The last reduction of a robot's flipper drive also has to slip when the flippers hit the ground. A bought torque limiter on the shaft grips this gear between its linings.

- Pinion: 17 teeth, module 1.25, 20° pressure angle, 20 mm wide. The ratio wanted is about 4 to 1.
- Torque limiter: two linings, 68 mm outside and 3 mm thick, grip a plate 6 mm thick. The plate turns on a 43.96 mm bush. Behind the linings are a 5 mm flange and a 4 mm pressure plate, also 68 mm across.
- It slips at 90 N·m. The drive's own peak is 76 N·m.
- The hull's floor lies 45.5 mm from the shaft's axis.
- Greased, inside a closed hull; it reverses often.
- 40 a year.

The floor limits the size. With 68 teeth the gear is 87.5 mm across and clears the floor by 1.75 mm, at exactly 4 to 1.

At slip the teeth carry 90 / 0.0425 = 2,120 N. With 18 mm of face width, the flank pressure is 190 × 2.5 × √(2,120 / (18 × 21.25) × 1.25), about 1,250 MPa. That is too much for steel that is only hardened and tempered, so the 42CrMo4 teeth are induction hardened after hobbing.

The limiter wants a 6 mm plate, but the teeth need 18 mm. So the gear is dished 6 mm deep on both sides, 74 mm across, which leaves 3 mm round the linings. The rim under the tooth roots is still 3.9 mm thick. A 0.8 mm radius joins web and rim.

Hardening can distort the blank, so the 44 mm bore and both web faces are ground afterwards. The linings need flat, parallel faces to slip at a steady torque.

The model, in build123d:

```python
"""Flipper gear."""

import math
from build123d import *

BOTH = (-1, 1)
EDGE = 0.5  # lead-in chamfer
GEAR_MODULE, GEAR_TEETH, PINION_TEETH, BACKLASH = 1.25, 68, 17, 0.08
GEAR_W = 18
GEAR_WEB = 6
GEAR_DISH_D = 74
GEAR_DISH_R = 0.8
GEAR_DISH = (GEAR_W - GEAR_WEB) / 2
CLUTCH_SEAT = 44


def along(point, length, angle):
    return point[0] + length * math.cos(math.radians(angle)), point[1] + length * math.sin(math.radians(angle))


def stepped(start, *steps, bore=False, edge=EDGE):
    """(radius, z) along turned diameters, each given as (diameter, end), with their open edges chamfered."""
    sign, points = -1 if bore else 1, []
    for k, (d, end) in enumerate(steps):
        for z, beside, way in ((steps[k - 1][1] if k else start, k - 1, 1), (end, k + 1, -1)):
            c = min(edge, sign * (d - steps[beside][0]) / 5) if 0 <= beside < len(steps) else edge
            points += [(d / 2 - sign * c, z), (d / 2, z + way * c)][::way] if c > 0 else [(d / 2, z)]
    return points


def half_section(outside, bore=None):
    """The section that a turned piece is revolved from."""
    bore = bore or [(0, outside[0][1]), (0, outside[-1][1])]
    return Plane.XZ * Face(Wire.make_polygon(outside + bore[::-1]))


def gear_outline(module, teeth, backlash=0):
    """Involute teeth of 20 degrees, the first on +x."""
    pitch, pressure = module * teeth / 2, math.radians(20)
    base, root, tip = pitch * math.cos(pressure), pitch - 1.25 * module, pitch + module
    involute = lambda a: math.tan(a) - a
    half = lambda r: math.degrees((math.pi * module / 2 - backlash) / (2 * pitch) + involute(pressure) - involute(math.acos(min(base / r, 1))))
    foot = max(base, root)
    edges = []
    for k in range(teeth):
        at = lambda r, way, k=k: along((0, 0), r, k * 360 / teeth + way * half(r))
        radii = (foot, (foot + tip) / 2, tip)
        for way in BOTH:
            edges.append(Edge.make_three_point_arc(*(at(r, way) for r in radii)) if teeth < 100 else Edge.make_line(at(foot, way), at(tip, way)))
            edges += [Edge.make_line(at(root, way), at(foot, way))] if foot > root else []
        edges.append(Edge.make_three_point_arc(at(tip, -1), at(tip, 0), at(tip, 1)))
        edges.append(Edge.make_three_point_arc(at(root, 1), at(root, 0, k + 0.5), at(root, -1, k + 1)))
    face = Face(Wire(edges))
    return face if face.normal_at().Z > 0 else -face


GEAR_D, PINION_D = (GEAR_MODULE * (n + 2) for n in (GEAR_TEETH, PINION_TEETH))
GEAR_OUTSIDE = stepped(0, (GEAR_D, GEAR_W))


def gear_bore(stock=0):
    """Both dishes and the bore; stock: what is left on the web and in the bore for grinding."""
    return stepped(0, (GEAR_DISH_D, GEAR_DISH - stock), (CLUTCH_SEAT - 2 * stock, GEAR_W - GEAR_DISH + stock), (GEAR_DISH_D, GEAR_W), bore=True)


with BuildPart() as gear:
    revolve(half_section(GEAR_OUTSIDE, gear_bore()), Axis.Z)
    fillet(gear.edges().filter_by(GeomType.CIRCLE).filter_by_position(Axis.Z, GEAR_DISH - EDGE, GEAR_W - GEAR_DISH + EDGE).group_by(SortBy.RADIUS)[-1], GEAR_DISH_R)
    with BuildSketch():
        Circle(GEAR_D)
        add(gear_outline(GEAR_MODULE, GEAR_TEETH, BACKLASH), mode=Mode.SUBTRACT)
    extrude(amount=GEAR_W, mode=Mode.SUBTRACT)

result = gear.part
```
